- Outer half of a free knee pivot on a walking aid, with the pin that it turns on.
- Datum: knee axis, Y up, Z outward.
- Upper socket: 34 mm wide, z 1 to 11. Its bore is 26 mm at z 11 and narrows 0.6° per side towards the body.
- A 0.5 mm thrust washer lies on each side of the socket; allow 0.2 mm of end play at each.
- An inner plate closes the pivot: its face is at z 0.3, with a 23.5 mm round recess 2.1 mm deep. Two 2.9 mm tapping screws come through it at x ±5.5, y −43.
- Swing 120° each way from straight, then a stop against the socket's sides.
- 55 N fore and aft at the pivot; the strap lies 38 mm below the axis.
- Sweat, dust, knocks.
- 6,000 needed each year.

Cheek, journal and spacer are one moulding, so the pivot has no loose pin. Glass-filled polyamide keeps the thin journal round and holds the tapping screws.

The journal has the bore's own taper and is 0.3 mm smaller across, so it bears over its full length. It is hollow, with a 21 mm bore, which leaves an even wall of about 2.4 mm. Its 11.4 mm length is the socket, two washers and 0.4 mm of play. A 23.2 mm spigot at the tip centres the inner plate.

The cheek is 3 mm thick and runs 55 mm below the axis. Under it a spacer wall, about 2 mm thick, reaches to the inner plate and surrounds two screw bosses. The wall begins 27.5 mm below the axis. That height sets the stop: the wall's shoulders meet the socket's sides at 120°, with no extra piece. A window below the pivot takes out material that carries little.

The model, in build123d:

```python
"""Knee link. The outer cheek of the knee, with the hollow journal. Its spacer wall meets the socket at each end of travel."""

from math import cos, radians, sin, tan
from build123d import *

DRAFT, FIT_DRAFT = 1, 0.6
LEAD_IN = 0.3
KNEE_TRAVEL = 120  # each way
TAPPING_PILOT = 2.5
HUB_LOW = 1
CLAMP_TOP = 11
CLAMP_EDGE_R = 1
RING_D, RING_BORE, RING_EDGE = 34, 21, 1
JOURNAL_SEAT, JOURNAL_PLAY, JOURNAL_SPIGOT_D, JOURNAL_SPIGOT_L = 26, 0.3, 23.2, 2
KNEE_WASHER_T = 0.5
KNEE_END_PLAY = 0.2
LINK_Z = CLAMP_TOP + KNEE_WASHER_T + KNEE_END_PLAY
PLATE_Z = HUB_LOW - KNEE_WASHER_T - KNEE_END_PLAY
LINK_W, LINK_L, LINK_T, LINK_WALL, LINK_BLEND_R = 28, 55, 3, 2, 12
WINDOW_W, WINDOW_FROM, WINDOW_TO, WINDOW_R = 10, 17.5, 35, 1.5
LINK_SCREW_X, LINK_SCREW_Y, LINK_BOSS_D = 5.5, 43, 5.8


def turned(profile):
    """A piece of revolution about Z through (diameter, z)."""
    with BuildPart(mode=Mode.PRIVATE) as piece:
        with BuildSketch(Plane.XZ):
            Polygon(*[(d / 2, z) for d, z in profile], align=None)
        revolve(axis=Axis.Z)
    return piece.part


def drafted(height, draft=DRAFT):
    return height * tan(radians(draft))


def journal_seat(z):
    """Seat and journal have the same draft, so that they bear over their whole length."""
    return JOURNAL_SEAT - 2 * drafted(CLAMP_TOP - z, FIT_DRAFT)


LINK_SCREW_SPOTS = [(k * LINK_SCREW_X, -LINK_SCREW_Y) for k in (1, -1)]


def link_outline():
    with BuildSketch(mode=Mode.PRIVATE) as sketch:
        Circle(RING_D / 2)
        with Locations((0, (LINK_W / 2 - LINK_L) / 2)):
            SlotCenterToCenter(LINK_L - LINK_W / 2, LINK_W, rotation=90)
        fillet([v for v in sketch.vertices() if abs(abs(v.X) - LINK_W / 2) < 0.01 and v.Y > -RING_D / 2], LINK_BLEND_R)
    return sketch.sketch


def link_window(grow=0):
    with BuildSketch(mode=Mode.PRIVATE) as sketch:
        with Locations((0, -(WINDOW_FROM + WINDOW_TO) / 2)):
            RectangleRounded(WINDOW_W + 2 * grow, WINDOW_TO - WINDOW_FROM + 2 * grow, WINDOW_R + grow)
    return sketch.sketch


depth, root, tip = LINK_Z - PLATE_Z, journal_seat(LINK_Z) - JOURNAL_PLAY, journal_seat(PLATE_Z + LEAD_IN) - JOURNAL_PLAY
shoulder = (RING_D / 2 - drafted(depth) - LINK_W / 2 * cos(radians(KNEE_TRAVEL))) / sin(radians(KNEE_TRAVEL))
with BuildPart() as link:
    with BuildSketch(Plane.XY.offset(LINK_Z)):
        add(link_outline())
    extrude(amount=LINK_T, taper=DRAFT)
    fillet(link.edges().group_by(Axis.Z)[-1], CLAMP_EDGE_R)
    with BuildSketch(Plane.XY.offset(LINK_Z)):
        add(link_outline())
        offset(amount=-LINK_WALL - drafted(depth), mode=Mode.SUBTRACT)
        with Locations((0, -shoulder)):
            Rectangle(2 * RING_D, LINK_L, align=(Align.CENTER, Align.MIN), mode=Mode.SUBTRACT)
        with Locations(*LINK_SCREW_SPOTS):
            Circle(LINK_BOSS_D / 2)
    extrude(amount=-depth, taper=DRAFT)
    add(turned([(0, LINK_Z), (root, LINK_Z), (tip, PLATE_Z + LEAD_IN), (tip - 2 * LEAD_IN, PLATE_Z), (JOURNAL_SPIGOT_D, PLATE_Z),
                (JOURNAL_SPIGOT_D, PLATE_Z - JOURNAL_SPIGOT_L), (0, PLATE_Z - JOURNAL_SPIGOT_L)]))
    top = LINK_Z + LINK_T
    add(turned([(0, top), (RING_BORE + RING_EDGE, top), (RING_BORE - 2 * drafted(depth), top - RING_EDGE), (RING_BORE, PLATE_Z - JOURNAL_SPIGOT_L),
                (0, PLATE_Z - JOURNAL_SPIGOT_L)]), mode=Mode.SUBTRACT)
    with BuildSketch(Plane.XY.offset(LINK_Z)):
        add(link_window())
    extrude(amount=LINK_T, taper=-DRAFT, mode=Mode.SUBTRACT)
    with BuildSketch(Plane.XY.offset(PLATE_Z)):
        with Locations(*LINK_SCREW_SPOTS):
            Circle(TAPPING_PILOT / 2)
    extrude(amount=depth, taper=FIT_DRAFT, mode=Mode.SUBTRACT)

result = link.part
```
